Below a laser cabinet's shutter, a slide's rails pass through the hatch. This part closes what the shutter leaves open, against stray light. Heights are from the floor with the shutter down; x is from the centre plane.

- Shutter: foot at 828, with notches 20 wide at x ±170, up to 857. The part goes on its back.
- Baffles: 2.5 mm behind the shutter's back, up to 855 between the rails and left of the left one. There is none over the rails or the cylinder, and right of the right rail they end under the cable tray.
- Guides: inner faces at x ±249. In their grooves the shutter has 2 mm of play a side, for the welded frame's 2 mm of tolerance, and 0.5 mm to front and back.
- Rails: 60 wide at x ±170, top at 820. Each carries a shaft support: 40 wide for 5 mm, then 19 tapering to 8 wide at 15 mm, then a web 8 wide. The 16 mm shaft's centre is at 845. Along each flank of a rail runs a slot at 805, 6.2 wide at its mouth, 12 inside and 9.5 deep.
- Cylinder: x 9 to 71, top at 805.
- Cable tray: top at 798, from x 200 outwards.

The shutter rises 285 mm and passes the shafts twice a mark. Ten a year.

A stiff sheet cannot close underneath a round shaft and still lift off it, so this is 1.5 mm EPDM rubber, laser-cut to its outline. In the 2.5 mm gap it leaves 1 mm to the baffles, and still 0.5 mm when the shutter's play to the back is used up. A 2 mm sheet would then touch them, and could catch on their top edges.

The sheet is cut 501.6 x 74.8 mm. Its upper 45 mm lies on the shutter for gluing, with 16 mm left above the notches. The rest hangs down to 798.2 and laps the baffles by 57 mm where they reach 855. Over rails, cylinder and tray it closes alone.

The cut-outs follow rails, supports and cylinder with 0.2 mm of play. Round each shaft is a 16.4 mm hole, and the slit below it is only 8.4 wide. Its lips bend 3.8 mm aside each time the 16 mm shaft passes, then close under it. They will wear, and the 0.2 mm gaps, up to 0.3 mm with the shutter 0.1 mm to one side, need a light test.

The flap seals only under a shutter that runs central. With the shutter 2 mm to one side, the rubber runs 1.8 mm into rails, cylinder and guide, and gaps of 2.2 mm open opposite. So the guides' designer is asked for an acetal strip on the floor of each groove, from its foot up to 1165, about 1.9 mm thick and bevelled at its top, fitted so that the shutter's foot runs central over the rails with 0.1 mm a side, all the way from 1113 down to 828. A shorter strip would let the rubber's ends run into the guides on the way, and the shut shutter tilt. The guides stand where the welded frame puts them, so the sheet has 2 mm to spare at each end. Before the shutter goes in, its ends are trimmed to clear the guides by 0.2 mm at their narrowest. Where the guides stand wider, the gap grows by as much, and belongs in the light test.

The rails' slots at 805 also run past the flap, each an opening of about 90 mm². The stand's designer is asked to stop all four beside it with soft rubber plugs 20 mm long, cut to the slot's section. They reach 10 mm behind the baffles' front face, past the bends at the baffles' edges, where a slot's mouth lies open. The three slots below each, at 775, 745 and 715, run past the baffles in the same way and need the same plugs. In the left rail's outer flank, the slots at 745 and 715 hold the ribs of a cable seal behind that face, so there the plugs end at it. Without the strips and the plugs, the hatch leaks light.

CAD program (CadQuery, mm):

```python
"""Shutter flap. Black rubber on the shutter's back. Shut, it lies before the baffles, and closes round rails, shafts, cylinder and chain tray.

Drawn with the shutter up: z is 285 above the heights with the shutter down. y runs into the cabinet."""

import cadquery as cq

SIDES = (-1, 1)

CELL, PROFILE = 30, 60
GUIDE_IN = 249
SHUTTER_Y = 28
SHUTTER_T = 3
SHUTTER_Z = (1113, 1680)
SHUTTER_STROKE = 285
FLAP_T = 1.5  # keeps 0.5 to the baffles when the shutter's play to the back is used up
FLAP_PLAY = 0.2
END_TRIM = 2  # to spare at each end, for the welded frame's tolerance
STAND_HALF = 200
STAND_TOP = 820
RAIL_X = STAND_HALF - CELL
RAIL_Z = STAND_TOP - PROFILE
SHAFT_D = 16
SHAFT_H = 25
SUPPORT = [(20, 0), (20, 5), (9.5, 5), (4, 15), (4, SHAFT_H - 5)]  # half the outline of a shaft's support
PUSH_X = 40
TRAY_Z = 798
BARREL_W = 62
BARREL_T = 45

up = SHUTTER_STROKE + FLAP_PLAY
back = cq.Workplane("XZ", origin=(0, SHUTTER_Y + SHUTTER_T, 0))  # extrude by a negative length to go into the cabinet

flap = (
    back.moveTo(0, TRAY_Z + up)
    .rect(2 * (GUIDE_IN - FLAP_PLAY + END_TRIM), SHUTTER_Z[0] + 45 - TRAY_Z - up, centered=(True, False))
    .extrude(-FLAP_T)  # as cut; its ends are trimmed to the guides
)
flap = flap.cut(
    back.moveTo(PUSH_X, RAIL_Z + up)
    .rect(BARREL_W + 2 * FLAP_PLAY, BARREL_T, centered=(True, False))
    .extrude(-FLAP_T)
)

half = [(CELL, -CELL), (CELL, 0), *SUPPORT]
for x in (-RAIL_X, RAIL_X):  # its lips bend past the shafts, and close under them
    corners = [(x + s * (u + FLAP_PLAY), STAND_TOP + up + v) for s in SIDES for u, v in half[::s]]
    flap = flap.cut(back.polyline(corners).close().extrude(-FLAP_T))
    flap = flap.cut(
        back.moveTo(x, STAND_TOP + SHAFT_H + SHUTTER_STROKE)
        .circle(SHAFT_D / 2 + FLAP_PLAY)
        .extrude(-FLAP_T)
    )

result = flap
```
